- Covers a motor controller inside a steel hood, against fingers, dust and fire.
- Datum: board centre, underside at height 0; u along, v across. The board is 70 × 44 × 1.6 mm.
- A steel sheet, v −24.5 to 24.5, lies 4 mm below it. It ends at u −37.5, and at u 39 it turns up past the board to height 14.
- M3 × 8 screws enter standoffs under the board at (30, ±17), (−30, 17) and (−6, −17).
- Supply socket: centre (−24.5, −7.2), 7.4 × 9.7 mm, mouth up at height 11.5; its plug's 3 mm wide latch is toward −u.
- Actuator socket: mouth at u −35, facing −u, centre v 5.5, 12.7 mm wide, height 1.6 to 9; its plug's latch, also 3 mm wide, reaches 11.4. The lead's boot begins at u −42.7. Pulls on this lead must not reach the solder.
- Buzzer at (20, −15) must be heard.
- Aerial, lying on the board and 0.5 mm over its edge: u −35.5 to −30.5, v −19.8 to −2.8, height 1.6 to 6.6.
- Room: v −28 to 27, height up to 13.5, where the terminals of the hood's power switch end.
- 2,000 a year.

The steel sheet can serve as the back, so the housing is an open tub, injection moulded in flame-retardant ABS. It measures 75 × 49 mm with 1.5 mm walls, 0.9 mm clear of the board, and 1° of draft.

Four posts stand on the board and the screws clamp both at once. The rim stops 0.2 mm short of the sheet, so the posts take the clamping and not the rim. Sunk wells leave 1.5 mm of plastic under each head, and the M3 × 8 screws reach 4.9 mm into the standoffs.

The roof's inner face is at 10 mm. The actuator socket fits below it, but its plug's latch does not, so a slot gives the latch room. The supply socket has a window, and the buzzer three slots 1.5 mm wide.

A saddle 11 mm wide runs out to u −52, past the end of the sheet. A cable tie, 2.5 mm wide and 1 mm thick, passes round it and the lead's boot, to end a pull in the housing. On a smooth saddle only friction would keep the tie from sliding off the free end, 5 mm away, and a pull could then reach the solder. So the lower edge of each of the saddle's two side walls has a notch for the tie at u −47, 3 mm wide and 1.5 mm deep. The tie lies in both at its full thickness, and 3.5 mm of wall stands between them and the free end. The notches are open toward the rim, so the mould needs no slide for them.

CAD program (CadQuery, mm):

```python
"""Controller housing. A tub over board and aerial, which the steel sheet shuts; only the two sockets and the buzzer have openings."""

from math import radians, tan
import cadquery as cq

SHEET = 2  # thickness of the steel sheet under the board
M3, M4, M6 = 3, 4, 6
CLEAR = {M3: 3.4, M4: 4.5, M6: 6.6}
BOARD_SIZE = (70, 44)
BOARD_T = 1.6
BOARD_POSTS = [(30, 17), (30, -17), (-30, 17), (-6, -17)]
STANDOFF_L = 6
BOARD_EDGE = -BOARD_SIZE[0] / 2  # the actuator's socket stands at this edge, and faces out of the hood's open underside
SUPPLY_AT = (-24.5, -7.2)
ACTUATOR_V = 5.5
BUZZER_AT = (20, -15)
SUPPLY_POLES, ACTUATOR_POLES = 4, 6
SOCKET_PITCH = 3
SOCKET_RIM = 3.7
SOCKET_H = 7.4
LATCH_W = 3
LATCH_H = 2.4
LATCH_L = 5
HOUSING_WALL, HOUSING_GAP, HOUSING_TOP, HOUSING_DRAFT, HOUSING_PLAY = 1.5, 1, 11.5, 1, 0.4  # heights are from the board's underside
HOUSING_SIZE = [size + 2 * (HOUSING_GAP + HOUSING_WALL) for size in BOARD_SIZE]
HOUSING_RIM, HOUSING_ROOF = SHEET - STANDOFF_L + 0.2, HOUSING_TOP - HOUSING_WALL
SCREW_WELL, SCREW_WELL_WALL, SOUND_SLOT, SOUND_PITCH = 6.4, 1.1, (9, 1.5), 3
SADDLE_W = 11
SADDLE_END = -52
SADDLE_TOP = BOARD_T - 0.1
TIE_U, TIE_NOTCH = -47, (3, 1.5)  # notches for a cable tie 2.5 x 1: width, depth
POST_D = 4.6


def housing_block(inset):
    """The housing and its saddle as one drafted block, so far inside; inside, a wall parts the two."""
    saddle_l = -HOUSING_SIZE[0] / 2 - SADDLE_END + (-inset if inset else HOUSING_GAP)
    outline = (
        cq.Sketch()
        .rect(*[size - 2 * inset for size in HOUSING_SIZE])
        .vertices()
        .fillet(2 * HOUSING_WALL + HOUSING_GAP - inset)
    )
    block = (
        cq.Workplane("XY", origin=(0, 0, HOUSING_RIM))
        .placeSketch(outline)
        .extrude(HOUSING_TOP - inset - HOUSING_RIM, taper=HOUSING_DRAFT)
        .faces(">Z")
        .edges()
        .fillet(1.5 * HOUSING_WALL - inset)
    )
    saddle = (
        cq.Workplane("XY", origin=(SADDLE_END + inset + saddle_l / 2, ACTUATOR_V, HOUSING_RIM))
        .placeSketch(cq.Sketch().rect(saddle_l, SADDLE_W - 2 * inset).vertices().fillet(0.8))
        .extrude(SADDLE_TOP - inset - HOUSING_RIM, taper=HOUSING_DRAFT)
    )
    if inset:
        saddle = saddle.faces(">Z").edges().fillet(0.4)
    return block.union(saddle)


def housing_wells():
    """The four screws sit deep, and hold housing and board together."""
    floor = BOARD_T + HOUSING_WALL
    depth = HOUSING_TOP - floor
    well = (
        cq.Workplane(obj=cq.Solid.makeCone(SCREW_WELL / 2, SCREW_WELL / 2 + depth * tan(radians(HOUSING_DRAFT)), depth))
        .faces("<Z")
        .edges()
        .fillet(0.3)
        .union(cq.Workplane("XY").circle(CLEAR[M3] / 2).extrude(-HOUSING_WALL))
    )
    return cq.Workplane("XY", origin=(0, 0, floor)).pushPoints(BOARD_POSTS).eachpoint(well.val(), True)


def socket_width(poles):
    return SOCKET_PITCH * poles / 2 + SOCKET_RIM


def post_roots(part, height):
    """The edges where posts and bosses stand on a shell's inner face."""
    return part.edges("%CIRCLE").filter(
        lambda e: e.IsClosed() and abs(e.Center().z - height) < 0.01 and e.radius() > POST_D / 2
    )


def roof_window(length, width, at):
    """A cutter with rounded corners for an opening in the roof."""
    return (
        cq.Workplane("XY", origin=(*at, HOUSING_ROOF))
        .box(length, width, HOUSING_WALL, centered=(True, True, False))
        .edges("|Z")
        .fillet(0.5)
    )


post, deep = SCREW_WELL / 2 + SCREW_WELL_WALL, HOUSING_ROOF - BOARD_T
slot, reach = LATCH_W + 2 * HOUSING_PLAY, 2 * HOUSING_WALL

housing = housing_block(0).cut(housing_block(HOUSING_WALL))
boss = cq.Solid.makeCone(post, post + deep * tan(radians(HOUSING_DRAFT)), deep)
housing = housing.union(cq.Workplane("XY", origin=(0, 0, BOARD_T)).pushPoints(BOARD_POSTS).eachpoint(boss, True))
housing = post_roots(housing, HOUSING_ROOF).fillet(0.4)
housing = housing.cut(housing_wells())

# notches in the saddle's two side walls keep the cable tie from sliding off
housing = housing.cut(
    cq.Workplane("XY", origin=(TIE_U, ACTUATOR_V, HOUSING_RIM)).box(TIE_NOTCH[0], SADDLE_W + 1, 2 * TIE_NOTCH[1])
)

# the notch for the actuator's plug
plug_w = socket_width(ACTUATOR_POLES) + 2 * HOUSING_PLAY
flare = 2 * HOUSING_TOP * tan(radians(HOUSING_DRAFT))
housing = housing.cut(
    cq.Workplane("XY", origin=(BOARD_EDGE - HOUSING_GAP, ACTUATOR_V, SADDLE_TOP))
    .rect(2 * reach, plug_w)
    .workplane(offset=HOUSING_TOP)
    .rect(2 * reach + flare, plug_w + flare)
    .loft()
)

# room for its latch, the window for the supply's socket and latch, and the buzzer's slots
latch_l = SOCKET_H / 2 + LATCH_H + 3 * HOUSING_PLAY
housing = (
    housing.cut(roof_window(2 * (LATCH_L + HOUSING_PLAY), slot, (BOARD_EDGE, ACTUATOR_V)))
    .cut(roof_window(SOCKET_H + 2 * HOUSING_PLAY, socket_width(SUPPLY_POLES) + 2 * HOUSING_PLAY, SUPPLY_AT))
    .cut(roof_window(latch_l, slot, (SUPPLY_AT[0] - latch_l / 2, SUPPLY_AT[1])))
    .cut(
        cq.Workplane("XY", origin=(*BUZZER_AT, HOUSING_ROOF))
        .rarray(SOUND_PITCH, SOUND_PITCH, 3, 1)
        .slot2D(*SOUND_SLOT, 90)
        .extrude(HOUSING_WALL)
    )
)

result = housing
```
